A scaffold clamp is closed by a bolt that stays on the clamp and swings into an open slot. Distances are from the axis of its pivot pin.

- Pivot: 10 mm pin between two galvanised ears, 14.8 mm apart at the narrowest; free room behind the pin is 11.5 mm.
- The slot in the clamp's cap is 14 mm wide.
- Nut: 1/2-13 UNC, 17 mm high. Its lower face sits at 46.8 mm on a tube and runs down to 32 mm on an empty clamp. It must back off at least 10 mm with its whole thread still engaged.
- Tightening: 50 Nm, giving 18 kN of tension; some users reach 80 Nm and 29 kN.
- Outdoors, in grit and rain.
- Quantity: 400,000 a year.

Even at 29 kN the thread's 92 mm² sees 315 MPa in tension, so class 8.8 leaves room for the torsion. I use boron steel 23MnB4, cold headed, hardened and zinc plated.

The eye starts as a 20 mm ball upset on the wire. It takes about 3.6 wire diameters of stock, so it needs two blows. Flats 14 mm apart let it turn between the ears, and a 10.4 mm hole takes the pin. Beside the hole 109 mm² remains, more than in the thread. A 2 mm radius eases the neck.

The thread is rolled, so the plain shank is the blank's 11.4 mm. On a tube the nut's top stands at 63.8 mm; a length of 76 mm lets it back off 11 mm, short of the tip's chamfer, with its whole thread engaged. The thread runs 50 mm down from the tip, to 26 mm from the pin, so the nut can also follow the cap on an empty clamp.

The part in OpenSCAD (millimetres):

```openscad
// Eye bolt.

$fn = 96;

PIN_HOLE = 10.4;
THREAD_D = 12.7;
PITCH = 25.4 / 13;
SHANK_D = THREAD_D - 0.65 * PITCH;  // the blank of a rolled thread
BOLT_L = 76;
THREAD_L = 50;
TIP_CHAMFER = 1.2;
EYE_D = 20;
EYE_W = 14;
NECK_R = 2;

// centre of the neck fillet, tangent to the ball and the shank
neck_x = SHANK_D / 2 + NECK_R;
neck_z = sqrt(pow(EYE_D / 2 + NECK_R, 2) - pow(neck_x, 2));
neck_angle = atan2(neck_z, neck_x);

// points of an arc about c, from angle a0 to a1 in n steps, without its start
function arc(c, r, a0, a1, n) = [
    for (i = [1:n])
        let (a = a0 + (a1 - a0) * i / n)
        c + r * [cos(a), sin(a)]
];

module profile() {
    polygon(concat(
        [[0, -EYE_D / 2]],
        arc([0, 0], EYE_D / 2, -90, neck_angle, 48),
        arc([neck_x, neck_z], NECK_R, 180 + neck_angle, 180, 16),
        [
            [SHANK_D / 2, BOLT_L - THREAD_L],
            [THREAD_D / 2, BOLT_L - THREAD_L],
            [THREAD_D / 2, BOLT_L - TIP_CHAMFER],
            [THREAD_D / 2 - TIP_CHAMFER, BOLT_L],
            [0, BOLT_L]
        ]
    ));
}

module bolt() {
    difference() {
        intersection() {
            rotate_extrude() profile();
            cube([2 * EYE_D, EYE_W, 3 * BOLT_L], center = true);
        }
        rotate([90, 0, 0])
            cylinder(d = PIN_HOLE, h = 2 * EYE_W, center = true);
    }
}

bolt();
```
